In a multirotor's body, one plate closes the speed controllers' bay, carries the flight controller and passes on part of the cargo's weight. Coordinates are from the craft's centre, nose toward -y.

Requirements:
- Rest on four spacers, 8 mm across, under M3 screws at (±38.2, ±38.2).
- Take the speed controllers' M3 screws at (±30, ±19) and the flight controller's at (±15.25, ±15.25).
- Carry four M3 standoffs at (±19.3, ±34). Each brings down 17 N, or 29 N in a full-thrust climb.
- Clear two 5 mm battery leads rising at (±6, 28.5).
- Clear capacitors that fill x ±12.5 from y -33 forward to -53, and their leads, which rise from y -25.
- Leave air over the motor joints at x ±29.5, y ±2.4 to ±12.
- 500 are needed a year.

The standoffs stand 18.9 mm inboard of the spacers, so the plate works in bending, and that sets its thickness. In a climb the moment is 2 × 29 × 18.9 = 1.1 N m. The waist is 44 mm wide, and 2 mm of phenolic laminate there gives 29 mm³, hence 37 MPa against the 50 I allow.

Leads and capacitors both lie close to the centreline. A notch about 27 mm wide at each end clears them, and the plate can be eased down past them after they are soldered. Closed holes would have to be threaded over the leads.

Two windows, 7 by 27 mm, open over the motor joints. The sides bow gently outward, and the whole is about 94 by 92 mm. All sixteen screw holes are 3.2 mm, so one drill serves them before the outline is routed.

The part in build123d (millimetres):

```python
"""Centre plate."""

import math
from build123d import *

M3_CLEAR = 3.2
THIN_T = 2
ROOT_INNER = 54
ROOT_OUTER = 75
MID_POST = (19.3, 34)
ESC_SCREW = (30, 19)
FC_PITCH = 30.5


def on_arm(along, across, *rest):
    """A place on the rear left arm, in the body's x and y."""
    return ((along - across) * math.sqrt(0.5), (along + across) * math.sqrt(0.5), *rest)


def flipped(corners, sx=1, sy=1):
    """Mirrored corners, still in the same sense of rotation."""
    return [(sx * x, sy * y, *rest) for x, y, *rest in corners][::sx * sy]


def whole(half):
    """The half at +x and its mirror image."""
    return half + flipped([c for c in half if c[0]], -1)


def four(x, y):
    return [(x, y), (-x, y), (-x, -y), (x, -y)]


def both_sides(windows):
    return [flipped(w, side) for w in windows for side in (1, -1)]


def roundings(corners):
    """For each corner: where its arc starts, its middle, where it ends, and the radius (negative for a right turn)."""
    arcs = []
    for before, (x, y, radius), after in zip(corners[-1:] + corners, corners, corners[1:] + corners[:1]):
        corner = Vector(x, y)
        back, ahead = (Vector(*before[:2]) - corner).normalized(), (Vector(*after[:2]) - corner).normalized()
        half = math.radians(back.get_angle(ahead)) / 2
        reach, sag = radius / math.tan(half), radius / math.sin(half) - radius
        arcs.append((corner + back * reach, corner + (back + ahead).normalized() * sag, corner + ahead * reach, math.copysign(radius, ahead.cross(back).Z)))
    return arcs


def outline(corners):
    """A sketch with rounded corners."""
    arcs = roundings(corners)
    with BuildSketch() as sketch:
        with BuildLine():
            for (start, middle, end, radius), following in zip(arcs, arcs[1:] + arcs[:1]):
                if radius:
                    ThreePointArc(start, middle, end)
                if (following[0] - end).length > 1e-6:
                    Line(end, following[0])
        make_face()
    return sketch.sketch


ROOT_SCREWS = {along: four(*on_arm(along, 0)) for along in (ROOT_INNER, ROOT_OUTER)}
ESC_SCREWS, FC_SCREWS = four(*ESC_SCREW), four(FC_PITCH / 2, FC_PITCH / 2)
CENTRE_END = [(41, 46, 6), (14, 46, 3), (13, 22, 3)]
CENTRE_PLATE = whole([*flipped(CENTRE_END, 1, -1), (52, 0, 170), *CENTRE_END])
CENTRE_WINDOWS = both_sides([[(27 + dx, dy, 2) for dx, dy in four(3.5, 13.5)]])
CENTRE_HOLES = {M3_CLEAR: [*ROOT_SCREWS[ROOT_INNER], *ESC_SCREWS, *FC_SCREWS, *four(*MID_POST)]}
corners = CENTRE_PLATE
thickness = THIN_T
holes = CENTRE_HOLES
windows = CENTRE_WINDOWS

with BuildPart() as part:
    extrude(outline(corners), thickness, dir=(0, 0, 1))
    for window in windows:
        extrude(outline(window), thickness, dir=(0, 0, 1), mode=Mode.SUBTRACT)
    for diameter, places in holes.items():
        with Locations(*places):
            Hole(diameter / 2)

result = part.part
```
